- Job: the sliding rod of a small screw actuator that moves a model excavator's arm. It doesn't turn; a nut turns round it.
- Datum: the actuator's foot pivot, measured along the axis.
- Nut: tapped M8 x 1.25 from 23.6 to 77.85 mm.
- Tube end: a wall from 78 to 80 mm with a 4.7 mm hole, which guides the rod. The thread must not pass it.
- Eye: pressed on outside, with a socket 4.44 mm across and 9 mm deep. Its shoulder rests on the wall at 80 mm when closed.
- Behind: a fixed post ends at 24 mm; the closed rod may touch it but not pass.
- Stroke: 40 mm, ended by the thread meeting the wall.
- Load: 25 N either way, plus sideways knocks when fully out.
- Yearly need: 80,000.

Only one end needs a thread, and the rest must slide through a 4.7 mm hole. So the piece is a short M8 screw on a plain 4.5 mm rod, cold-formed from stainless 304 wire. The step between them is the end stop, and no separate collar is needed.

The lengths follow from the travel. Between the step and the eye lie the 2 mm wall and 40 mm of stroke, 42 mm in all. Another 8.8 mm goes into the eye's 9 mm socket, which grips by 0.06 mm. This end is also knurled, to keep the eye from turning or creeping off. The knurl may be 4.6 mm across at most, since it must pass the wall's hole from inside.

The screw is 14 mm long. With the rod fully out, only the screw in its nut and the thin end wall keep the rod straight, so a short thread would let it wobble. A longer one would run into the post at 24 mm when closed. The total is 64.8 mm. Under 25 N along it the plain part sees 1.6 MPa. Sideways knocks bend it far harder. Fully out, the eye's pivot lies 134 mm from the foot's, and 10 N on the rod just outside the wall gives 10 x 80 x 54 / 134 = 322 N mm, or 36 MPa. Soft 304 yields at about 205 MPa, so a knock of about 57 N there would leave the rod bent. Steel is there for strength against knocks, for stiffness and for wear. The eye's end is chamfered for entry.

CAD program (build123d, mm):

```python
"""Actuator rod, along z from the screw's free end.

That end lies 24 mm from the foot pivot when closed, and 64 mm when fully out. The thread and the knurl aren't drawn.
"""

from build123d import *

BARREL_END = 2.0
STROKE = 40.0
SCREW_D = 8.0
SCREW_LONG = 14.0
ROD_D = 4.5
ROD_IN_EYE = 9.0
ROD_OUT = BARREL_END + STROKE + SCREW_LONG  # from the screw's end to the eye's shoulder


def turned(profile):
    """A solid of revolution about z from (radius, z) points."""
    with BuildPart() as part:
        with BuildSketch(Plane.XZ):
            Polygon(*(profile if signed_area(profile) > 0 else profile[::-1]), align=None)
        revolve(axis=Axis.Z)
    return part.part


def signed_area(points):
    return sum(a[0] * b[1] - b[0] * a[1] for a, b in zip(points, points[1:] + points[:1])) / 2


more = 0

end = ROD_OUT + more + ROD_IN_EYE - 0.2

result = turned([(0, 0), (SCREW_D / 2, 0), (SCREW_D / 2, SCREW_LONG - 0.6), (ROD_D / 2 + 0.4, SCREW_LONG), (ROD_D / 2, SCREW_LONG), (ROD_D / 2, end - 0.4), (ROD_D / 2 - 0.4, end), (0, end)])
```
